In each of two hand-set tilt joints a brass tongue turns 45° each way against a cheek. This part lies between them and gives the joint its steady drag.

- Datum: the pivot axis. The pin is 8 mm.
- The gap between cheek and tongue is 1 mm.
- Cheek: 20 mm wide, rounded at 10 mm radius above the pivot. Its flat face ends 18.5 mm below the pivot, where a root fillet begins.
- A window in the cheek, 10 mm wide, from 9.5 to 16.5 mm below the pivot, must stay open: a scale on the tongue is read through it.
- Tongue: 38 mm across. It stands proud from radius 8 to 11.3 mm and from 17.2 mm to its rim; the scale lies sunk between.
- Turning with the tongue: the heads of the scale's two screws stand 1.2 mm proud of it, and at 45° come within 9.9 mm of the cheek's centre line. In one of the joints, shoulders beside the tongue also pass 11.8 mm from the pivot. The washer must clear both.
- Loads: 1230 N round the pin, and 540 N from a lock 14 mm below it.
- This face must hold 1.7 N m when locked, and must not turn with the tongue.
- 300 needed a year.

The tongue touches at its hub and at its rim, and both must be backed at the same height. One flat sheet does that, so the washer is a 22 mm disc with a tail, cut from 1 mm phosphor bronze, which runs well on plated brass. It is bonded to the cheek.

The tail is 19 mm wide, which clears the screw heads by 0.4 mm, and ends 18.5 mm below the pivot, where the cheek's flat ends. That foot also squares the washer up during bonding. An opening 0.2 mm larger all round than the cheek's window leaves the scale in view, with a 1.8 mm strip below it to carry the rim. The bore is 8.2 mm, clear of the pin.

At a friction of 0.15 the face holds 1230 × 0.15 × 9 + 540 × 0.15 × 14 = 2.8 N m. On the ring from 8 to 10 mm radius, 1230 N is about 11 MPa, so wear should be slow.

The part in CadQuery (millimetres):

```python
"""Friction washer. One flat sheet backs both the hub and the rim of the tongue; its tail frames the window, and its foot clocks it at the root of the cheek."""

import cadquery as cq

RUB_D, RUB_BORE, RUB_T, RUB_TAIL_W, RUB_PLAY = 22, 8.2, 1, 19, 0.2  # the washer is bonded to the window cheek
SLOT_FLOOR = -19.5
SLOT_R = 1
WINDOW_W = 10
WINDOW_R = 2
WINDOW_TOP = -9.5
SILL_Z = -16.5

RUB_FOOT = SLOT_FLOOR + SLOT_R

tail = cq.Workplane("XY", origin=(0, RUB_FOOT, 0)).box(
    RUB_TAIL_W, -RUB_FOOT, RUB_T, centered=(True, False, False)
)

window = (
    cq.Workplane("XY", origin=(0, SILL_Z - RUB_PLAY, 0))
    .box(
        WINDOW_W + 2 * RUB_PLAY,
        WINDOW_TOP - SILL_Z + 2 * RUB_PLAY,
        RUB_T,
        centered=(True, False, False),
    )
    .edges("|Z")
    .fillet(WINDOW_R)
)

washer = (
    cq.Workplane("XY")
    .circle(RUB_D / 2)
    .extrude(RUB_T)
    .union(tail)
    .cut(window)
    .faces(">Z")
    .workplane(origin=(0, 0, 0))
    .hole(RUB_BORE)
)

result = washer
```
